An outdoor fuse, 27 mm across at its top and held there by an M10 bolt with a 20 mm washer, hangs from a busbar whose vertical face has an M10 fixing, and this piece joins the two. The fuse has to lean 30° outward from the bar so that its exhaust points down and away, with room for a spanner on both bolts. It carries 25 A and a fitter's 60 N pull along the fuse; a rare full fault can recoil with up to 1.1 kN, after which a new one may be fitted, and 30,000 a year are wanted at low cost.

Quarter-hard aluminium strip conducts, weathers and bends well, and one die can pierce, bend and part it. A 60° bend leaves 120° between the legs, which gives the 30° lean.

The strip is 35 × 2.5. The legs are 64 and 47 long, with 11 mm holes 14 from their ends. With the short leg on the fuse, 60 N acts 53 mm from the edge of the bar's washer: 3.2 N m on 36.5 mm³, or 87 MPa against a yield near 190. Current is no problem, at 0.4 A/mm² beside a hole.

The strip yields near 130 N, so a full recoil bends it. Surviving 1.1 kN would take over 7 mm of thickness, which a cheap, replaceable part does not justify. The inside radius of 6 is over twice the thickness, and both holes lie well clear of the bend.

The part in CadQuery (millimetres):

```python
"""Bracket. The outer faces of the legs meet in the z axis."""

import math

import cadquery as cq

BRACKET_W, BRACKET_T, BRACKET_R, BRACKET_BEND = 35, 2.5, 6, 60
LONG_LEG, SHORT_LEG = 64, 47
BRACKET_HOLE, BRACKET_HOLE_END = 11, 14  # lug M10, on the busbar and on the cap

bend = math.radians(BRACKET_BEND)
short = cq.Plane.named("XZ")
long = cq.Plane(
    origin=(0, 0, 0),
    xDir=(math.cos(bend), -math.sin(bend), 0),
    normal=(-math.sin(bend), -math.cos(bend), 0),
)
inner_corner = (BRACKET_T * math.tan(bend / 2), BRACKET_T)

bracket = (
    cq.Workplane("XY")
    .polyline([
        long.toWorldCoords((-LONG_LEG, 0, 0)),
        (0, 0),
        (SHORT_LEG, 0),
        (SHORT_LEG, BRACKET_T),
        inner_corner,
        long.toWorldCoords((-LONG_LEG, 0, -BRACKET_T)),
    ])
    .close()
    .extrude(BRACKET_W)
)
for corner, radius in (((0, 0), BRACKET_R + BRACKET_T), (inner_corner, BRACKET_R)):
    bracket = (
        bracket.edges("|Z")
        .edges(cq.selectors.NearestToPointSelector((*corner, BRACKET_W / 2)))
        .fillet(radius)
    )
for leg, x in ((short, SHORT_LEG - BRACKET_HOLE_END), (long, BRACKET_HOLE_END - LONG_LEG)):
    bracket = (
        bracket.copyWorkplane(cq.Workplane(leg))
        .pushPoints([(x, BRACKET_W / 2)])
        .hole(BRACKET_HOLE, BRACKET_T)
    )

result = bracket
```
